Inside a drone's rear body, a support at z = 178 mm carries an autopilot of 44 × 84 mm on two foam pads, 16 mm long, at y = -170 and -234; a radio of 30 × 54 at (x, y) = (6, -286); a receiver of 20 × 38 at (8, -350); and a motor controller on a finned heat sink, 32 wide and 58 long, at y = -434. The sink's fins, 22 mm across and 10 deep, must hang in the air that flows underneath. M3 inserts wait at (±36, -150) and (±24, -392), the body leaves 150 mm of width at the front and 65 at the rear, and two power leads run along the left side. All this weighs about 0.2 kg; 120 a year.

The load is small, about 6 N at 3 g, so about a third of the tray is cut away. I cut it from 3 mm birch plywood, which is stiff for its weight and does not conduct under the electronics. It is 84 mm wide at the front and narrows to 44 at the rear with the body.

The windows under the autopilot, radio and receiver leave wood near both ends of each, and two more lie between the devices. The one under the autopilot is 48 mm long and stops exactly where the pads begin. At the rear a 25.2 × 59 mm slot lets the fins through, and the sink's base rests on 3.4 mm at each side.

Two pairs of slots on the left take cable ties for the power leads. The screw holes are 3.4 mm, and the outer corners have a radius of 5.

The part in FreeCAD (millimetres):

```python
"""Avionics tray. x runs to the right and y forward, as in the body; z = 0 is the underside, which lies at 178 there."""

import math

import FreeCAD as App
import Part
from FreeCAD import Vector

PLY = 3
AVIONICS_TRAY_SCREWS = [(-36, -150), (36, -150), (-24, -392), (24, -392)]
AUTOPILOT_Y = -202
RADIO_AT = (6, -286)
RECEIVER_AT = (8, -350)
PUSHER_ESC = (26, 58, 10)
PUSHER_ESC_Y = -434
SINK_FINS = 6
SINK_PITCH = 4.2
CABLE_TIES = [(-30, -250), (-14, -360)]
TIE_W = 2.5
TIE_GAP = 6
TIE_SLOT = 2.5


def prism(edges):
    return Part.Face(Part.Wire(edges)).extrude(Vector(0, 0, PLY))


def rounded_polygon(points, radius):
    """A plate with the given corners, each rounded to the radius."""
    points = [Vector(x, y, 0) for x, y in points]
    arcs = []
    for i, p in enumerate(points):
        u = (points[i - 1] - p).normalize()
        v = (points[(i + 1) % len(points)] - p).normalize()
        half = u.getAngle(v) / 2
        setback = radius / math.tan(half)
        middle = p + (u + v).normalize() * (radius / math.sin(half) - radius)
        arcs.append((p + u * setback, middle, p + v * setback))
    edges = []
    for i, arc in enumerate(arcs):
        edges.append(Part.Arc(*arc).toShape())
        edges.append(Part.LineSegment(arc[2], arcs[(i + 1) % len(arcs)][0]).toShape())
    return prism(edges)


def rounded_rectangle(x, y, width, height, radius):
    """A rounded plate centred on (x, y)."""
    w, h = width / 2, height / 2
    return rounded_polygon([(x - w, y - h), (x + w, y - h), (x + w, y + h), (x - w, y + h)], radius)


def slot(x, y, length, width):
    """A round-ended slot along y, centred on (x, y)."""
    r = width / 2
    h = length / 2 - r
    a, b = Vector(x + r, y - h, 0), Vector(x + r, y + h, 0)
    c, d = Vector(x - r, y + h, 0), Vector(x - r, y - h, 0)
    return prism([
        Part.LineSegment(a, b).toShape(),
        Part.Arc(b, Vector(x, y + h + r, 0), c).toShape(),
        Part.LineSegment(c, d).toShape(),
        Part.Arc(d, Vector(x, y - h - r, 0), a).toShape(),
    ])


right = [(22, -469), (31, -392), (42, -250), (42, -143)]
tray = rounded_polygon(right + [(-x, y) for x, y in reversed(right)], 5)

cuts = [Part.makeCylinder(1.7, PLY, Vector(x, y, 0)) for x, y in AVIONICS_TRAY_SCREWS]
cuts += [
    rounded_rectangle(0, AUTOPILOT_Y, 70, 48, 8),
    rounded_rectangle(*RADIO_AT, 40, 36, 8),
    rounded_rectangle(*RECEIVER_AT, 26, 22, 6),
    rounded_rectangle(0, AVIONICS_TRAY_SCREWS[2][1] + 4, 34, 20, 6),
    rounded_rectangle(0, (RADIO_AT[1] + RECEIVER_AT[1]) / 2, 54, 16, 6),
    # the heat sink's fins hang through it, in the air that flows underneath
    rounded_rectangle(0, PUSHER_ESC_Y, SINK_FINS * SINK_PITCH, PUSHER_ESC[1] + 1, 1),
]
for x, y in CABLE_TIES:
    for side in (-1, 1):
        cuts.append(slot(x + side * (TIE_GAP + TIE_SLOT) / 2, y, TIE_W + 3, TIE_SLOT))

result = tray.cut(cuts)
Part.show(result)
```
